Light from inside a toy quadcopter's body has to show at the back of its canopy, as two glowing strips. Design the piece that brings it there.

Datum: centre plane x 0, ground z 0, y forward. The canopy is 0.9 mm thick. Its outer crown is at z 52.1, 55.7, 58.9 and 61.6 for y 1, 12, 24 and 37. Its shoulders there are 8.4, 10.3, 12.3 and 14.1 mm from the centre, at z 49.3, 52.4, 55 and 56.5.

Two mirrored slots go straight up through it, with corners (x, y) at 4.3, 3.5; 6.7, 3.5; 11, 27; and 8.4, 27. Light arrives from below, through a window in the deck at z 43.5. The piece goes in from underneath and must not stand proud outside. There is no load beyond handling. Quantity: 100,000 a year.

Two loose strips would be fiddly to place, so both stand on one frame that lies against the inside of the canopy. The piece is polycarbonate, injection moulded, which passes the light and survives knocks.

The strips are 0.1 mm smaller than the slots all round, and end 0.2 mm below the canopy's outer surface, so they can't catch on anything. The frame follows the crown's curve with 0.03 mm to spare and is about 1.2 mm thick. It reaches just past the slots, from y 3.4 to 27.8, which gives a face to glue. Its middle is open. The sides of the strips run straight up, so the mould needs no slides.

The part in FreeCAD (millimetres):

```python
"""Light guide."""

import math
import FreeCAD as App
import Part
from FreeCAD import Vector

THIN = 0.9
DECK_Z = 43.5
CANOPY_ROWS = [(-6, 7.1, 47, 50.2), (1, 8.4, 49.3, 52.1), (12, 10.3, 52.4, 55.7), (24, 12.3, 55, 58.9), (37, 14.1, 56.5, 61.6), (50, 15.1, 57.2, 63.6),
               (63, 15.4, 57.3, 64.8), (75, 15, 57.3, 64.5), (87, 13.6, 57.2, 62.6), (97, 11.8, 57, 60.3), (107, 9.4, 56.8, 58.3)]
CANOPY_LEAN = 1.5
STRIP = [(4.3, 3.5), (6.7, 3.5), (11, 27), (8.4, 27)]


def tan(angle):
    return math.tan(math.radians(angle))


def both_sides(half):
    """A whole outline from its right half."""
    return [*half, *((-x, y) for x, y in reversed(half) if x)]


def prism(corners, z0, z1, inset=0.0):
    """An upright extrusion of the outline through corners, moved inward by inset."""
    points = [Vector(x, y, z0) for x, y in corners]
    face = Part.Face(Part.makePolygon(points + points[:1]))
    if inset:
        face = face.makeOffset2D(-inset, join=2)
    return face.extrude(Vector(0, 0, z1 - z0))


def arch(y, half, shoulder, crest, wall=0.0):
    """A section of the canopy: two leaning flanks and a round crown."""
    radius = (half ** 2 + (crest - shoulder) ** 2) / (2 * (crest - shoulder))
    centre, radius, half, base = crest - radius, radius - 1.06 * wall, half - 1.04 * wall, DECK_Z - 3 - wall
    shoulder = centre + math.sqrt(radius ** 2 - half ** 2)
    foot = half + (shoulder - base) * tan(CANOPY_LEAN)
    a, b = Vector(-foot, y, base), Vector(foot, y, base)
    c, d = Vector(half, y, shoulder), Vector(-half, y, shoulder)
    return Part.Wire([Part.LineSegment(a, b).toShape(), Part.LineSegment(b, c).toShape(),
                      Part.Arc(c, Vector(0, y, centre + radius), d).toShape(), Part.LineSegment(d, a).toShape()])


def canopy_body(wall=0.0):
    return Part.makeLoft([arch(*row, wall) for row in CANOPY_ROWS], True, False, False, 8)


def make_light_guide():
    """Two strips on a frame that lies against the inside of the canopy."""
    (_, near), (x0, _), (x1, far), _ = STRIP
    inside = canopy_body(THIN)

    strip = prism(STRIP, DECK_Z + 2, 62, inset=0.1)
    strips = strip.fuse(strip.mirror(Vector(0, 0, 0), Vector(1, 0, 0)))
    strips = strips.common(canopy_body().translated(Vector(0, 0, -0.2)))

    guide = prism(both_sides([(x0 + 0.4, near - 0.1), (x1 + 0.4, far + 0.8)]), DECK_Z + 2, 62)
    guide = guide.common(inside.translated(Vector(0, 0, -0.03)))
    guide = guide.fuse(strips).removeSplitter()

    window = prism(both_sides([(3.8, near + 2.5), (7.2, far - 2)]), DECK_Z + 2, 62)
    window = window.makeFillet(1, [e for e in window.Edges if e.BoundBox.ZLength > 1])
    guide = guide.cut(inside.translated(Vector(0, 0, -1.25))).cut(window)
    return guide.removeSplitter()


result = make_light_guide()
Part.show(result)
```
